In a robot's wrist, a 25 × 62 × 17 ball bearing sits in a bored aluminium neck, and gear thrust of about 400 N pushes it backward out of its seat. Something has to hold it. Behind the bearing, 182.1 mm from its rear face, an aluminium adapter offers a flat seat inside a recess 60.4 mm in diameter and 6 mm deep. Between the two, a 27 mm shaft runs on the same axis. Only the bearing's outer ring may be touched, and it begins at 49 mm diameter. The last 3 mm before the bearing have the seat's own 62 mm bore. The wrist may run 40 degrees warmer than it was assembled. End play of the bearing must stay under 0.2 mm. 150 a year, in grease.

A plain tube between adapter and bearing does the job with no thread or ring in the neck. It is 60 mm outside, so the adapter's recess centres it with 0.2 mm all round and it enters the bearing seat's bore freely. The 54 mm bore keeps it on the outer ring and well clear of the shaft.

The length is 182 mm, which leaves 0.1 mm of end play on the nominal sizes. One fixed length can't promise that. A standard bearing may be 0.12 mm narrower than 17, which alone makes the play 0.22 mm, over the limit. Errors in the depths of neck and adapter can add to it, or use it up and strain the adapter's joint. So each wrist's neck, bearing and adapter must be measured, and its tube faced to 0.1 mm less than the gap they leave, within 0.05 mm.

It is aluminium 6061-T6 because the neck is aluminium too. A steel sleeve would grow about 0.08 mm less over 40 degrees, and play that was faced to 0.15 mm would become 0.23 mm, over the limit. It would also weigh three times as much, out at the wrist.

Strength isn't in question: 400 N on 537 mm² is under 1 MPa. Drawn tube is faced at both ends on the lathe.

The model, in build123d:

```python
"""Neck sleeve."""

from build123d import *

def outline(points, radius=0, plane=Plane.XY):
    with BuildSketch(plane) as sketch:
        turn = sum(a[0] * b[1] - b[0] * a[1] for a, b in zip(points, [*points[1:], points[0]]))
        Polygon(*(points if turn > 0 else points[::-1]), align=None)
        if radius:
            fillet(sketch.vertices(), radius)
    return sketch.sketch


def rectangle(x0, x1, y0, y1):
    return [(x0, y0), (x1, y0), (x1, y1), (x0, y1)]


def turned(profile, plane=Plane.XY, mode=Mode.ADD):
    """A profile of (radius, z) revolved about the plane's normal."""
    through_axis = Plane(plane.origin, x_dir=plane.x_dir, z_dir=-plane.y_dir)
    revolve(outline(profile, plane=through_axis), Axis(plane.origin, plane.z_dir), mode=mode)


NECK_SLEEVE = (54, 60, 182)

with BuildPart() as part:
    turned(rectangle(NECK_SLEEVE[0] / 2, NECK_SLEEVE[1] / 2, 0, NECK_SLEEVE[2]))

result = part.part
```
